A flat suction duct in a window robot needs an airtight joint between the top of its wall and the plain underside of a lid, 2 mm above it, against 2,800 Pa. Measured from the fan's axis, the middle of the 1.5 mm wall follows lines at x = ±21 mm, arcs of 32.4 mm radius about (0, ±77.5) that bulge into the duct at both ends, and a branch 10 mm wide at y = 38 that ends in a half circle about x = -52. Lines and arcs meet in four corners of 2.5 mm radius. There the walls of two gear pockets run on from the arcs and rise to the lid, but for notches 4 mm wide, centred on the duct's wall, that make room for the seal. The lid is lowered blind and must come off for repair; 50,000 joints are made a year.

The joint is long and winding but sees little pressure, so soft foam does the job without loading the lid's screws much. I use self-adhesive closed-cell foam, 3 mm thick. The 2 mm gap squeezes it by a third, which takes up unevenness of two moulded faces.

The strip is 3.4 mm wide over a 1.5 mm wall. That leaves 0.95 mm on each side before the wall's edge is bared. The notches at the four corners allow less: (4 - 3.4) / 2 = 0.3 mm for errors in sticking it on and in lowering the lid. Beyond that the foam's edge is pinched between a pocket's wall and the lid, so a jig must place the strip on the lid. Its corners at the duct's ends are rounded.

It is one closed loop, branch included, so there is no butt joint to leak. Die cutting makes both outlines in flat sheet, and the adhesive holds the loop under the lid, where it can't slide off the wall during assembly.

The model, in CadQuery:

```python
"""Duct gasket. Stuck under the lid; the duct's wall squeezes it by a third."""

import cadquery as cq

LENGTH = 295
DUCT_X = 21
DUCT_END_R = 32.4
GASKET_W = 3.4
GASKET_T = 3
TAPPING_AT = (-52, 38)
CLOTH_D = 140
DISC_Y = (LENGTH - CLOTH_D) / 2
DISCS = [(0, -DISC_Y), (0, DISC_Y)]


def duct(grow):
    """The duct between the two gear pockets, with its branch to the pressure tapping; 0 is the middle of its wall."""
    discs = cq.Workplane("XY").pushPoints(DISCS).circle(DUCT_END_R - grow).extrude(GASKET_T)
    branch_w = 2 * (5 + grow)
    branch = (
        cq.Workplane("XY")
        .center(TAPPING_AT[0] / 2, TAPPING_AT[1])
        .slot2D(-TAPPING_AT[0] + branch_w, branch_w)
        .extrude(GASKET_T)
    )
    return (
        cq.Workplane("XY")
        .rect(2 * (DUCT_X + grow), 2 * (DISC_Y - 15))
        .extrude(GASKET_T)
        .cut(discs)
        .union(branch)
        .edges("|Z")
        .filter(lambda e: abs(e.Center().y) > DISC_Y - DUCT_END_R + 3)
        .fillet(2.5 + grow)
    )


gasket = duct(GASKET_W / 2).cut(duct(-GASKET_W / 2))

result = gasket
```
